Please design the piece that closes the far end of a linear stage. It steadies the tip of the drive screw and is the hard stop for the carriage.

All positions are from the screw's axis, in the plane of the base's end:

- Base: 60 wide, from 39 to 19 below the axis, with M4 threads 12.5 deep at 0 and ±20 across, 29 below. It alone may touch the floor, 39 below.
- Guide shafts: two, 12 h6, at ±18.5 level with the axis, standing out 4.85. They locate this piece, shift endways against the base with heat, and must let it come off.
- Screw: its 6 mm tip stands out 6.95 and runs in a 6 × 22 × 7 ball bearing with C3 clearance, which allows for a pressed outer ring; the tip slides endways in it.
- Carriage: a flat face, 60 wide, from 15 below to 17 above the axis, arrives with up to 135 N. It mustn't touch the bearing.

The screw turns at 600 rpm. The room is dry, with some dust. We need 1,000 a year.

Stop, bearing seat and shaft sockets all belong in one face, so this is a flat plate, 60 × 55.7 × 10, milled from 6061-T6. Its top is level with the carriage's, and its lower edge is 0.3 off the floor.

The bearing seat is 21.98, a press fit for the outer ring, and 7.3 deep. The 7 mm bearing therefore lies 0.3 below the face that the carriage strikes. Behind it, a 19 mm recess goes 0.4 deeper: the outer ring has a shoulder to rest on, and the inner ring turns free. A 12 mm hole runs on through the remaining 2.3 mm.

The shafts enter blind pockets of 12.01, 5 deep, and stay dry, so they can shift and the plate comes off. Seat and pockets are bored in one set-up, which keeps the screw parallel to the shafts; about 1.5 mm of wall stands between them. Three M4 heads are sunk 5 in the outer face.

CAD program (build123d, mm):

```python
"""End plate. Origin: on the screw's axis in the inner face."""

from build123d import *

WIDTH = 60
AXIS_HEIGHT = 39  # screw and shafts above the floor
DECK = 17  # tops of carriage and end plate above the screw
SHAFT_SPACING = 37
LEAD_IN = 0.3  # chamfer at the mouth of the seat and the pockets
CLEARANCE = {3: 3.4, 4: 4.5}
M4 = 4
CELL = 20
CELLS = 3
PLATE_T = 10
PLATE_CORNER = 3
PLATE_LIFT = 0.3  # the base alone seats on the bench, whatever the profile's height
END_PLATE_H = AXIS_HEIGHT + DECK
FRAME_SINK_D = 8
FRAME_SINK = 5
POCKET_D = 12.01  # close location fit, by which the shafts set the plate; left dry, so that the plate comes off
POCKET_DEPTH = 5
END_HOLE_D = 12
END_BEARING_SINK = 0.3  # the carriage stops on the plate, clear of the bearing
END_RELIEF = 0.4  # keeps the pocket's floor off the inner ring
BEARING_W = 7
BEARING_SEAT = 21.98  # press fit for the outer ring
BEARING_SHOULDER_D = 19  # bears on the outer ring only
END_SEAT_DEPTH = BEARING_W + END_BEARING_SINK
SHAFTS = [(side * SHAFT_SPACING / 2, 0) for side in (-1, 1)]
CORES = [((k - (CELLS - 1) / 2) * CELL, CELL / 2 - AXIS_HEIGHT) for k in range(CELLS)]


def facing_back(z):
    """A face at z that looks to -Z, away from the carriage."""
    return Plane((0, 0, z), x_dir=(-1, 0, 0), z_dir=(0, 0, -1))


def seat(d, depth, lead_in=LEAD_IN):
    """The room of a flat-bottomed hole with a chamfered mouth, from z = 0 down."""
    with BuildPart(mode=Mode.PRIVATE) as room:
        with BuildSketch(Plane.XZ):
            Polygon((0, 0), (0, -depth), (d / 2, -depth), (d / 2, -lead_in), (d / 2 + lead_in, 0), align=None)
        revolve(axis=Axis.Z)
    return room.part


def plate_outline(height):
    """Corners of a plate whose top is at this height above the floor, clockwise from the lower left, from the screw's axis."""
    top = height - AXIS_HEIGHT
    left = [(-WIDTH / 2, PLATE_LIFT - AXIS_HEIGHT), (-WIDTH / 2, top - PLATE_CORNER), (-WIDTH / 2 + PLATE_CORNER, top)]
    return left + [(-x, y) for x, y in left[::-1]]


def plate_blank(height):
    """The plate without its bearing seat: outline, shaft pockets in the inner face at z = 0, and sunk screws from the outer face."""
    pocket = seat(POCKET_D, POCKET_DEPTH)
    with BuildPart(mode=Mode.PRIVATE) as plate:
        with BuildSketch():
            Polygon(*plate_outline(height)[::-1], align=None)
        extrude(amount=-PLATE_T)
        with Locations(*SHAFTS):
            add(pocket, mode=Mode.SUBTRACT)
        with Locations(facing_back(-PLATE_T)):
            with Locations(*CORES):
                CounterBoreHole(CLEARANCE[M4] / 2, FRAME_SINK_D / 2, FRAME_SINK, PLATE_T)
    return plate.part


blank, pocket = plate_blank(END_PLATE_H), seat(BEARING_SEAT, END_SEAT_DEPTH)
with BuildPart() as plate:
    add(blank)
    add(pocket, mode=Mode.SUBTRACT)
    CounterBoreHole(END_HOLE_D / 2, BEARING_SHOULDER_D / 2, END_SEAT_DEPTH + END_RELIEF, PLATE_T)

result = plate.part
```
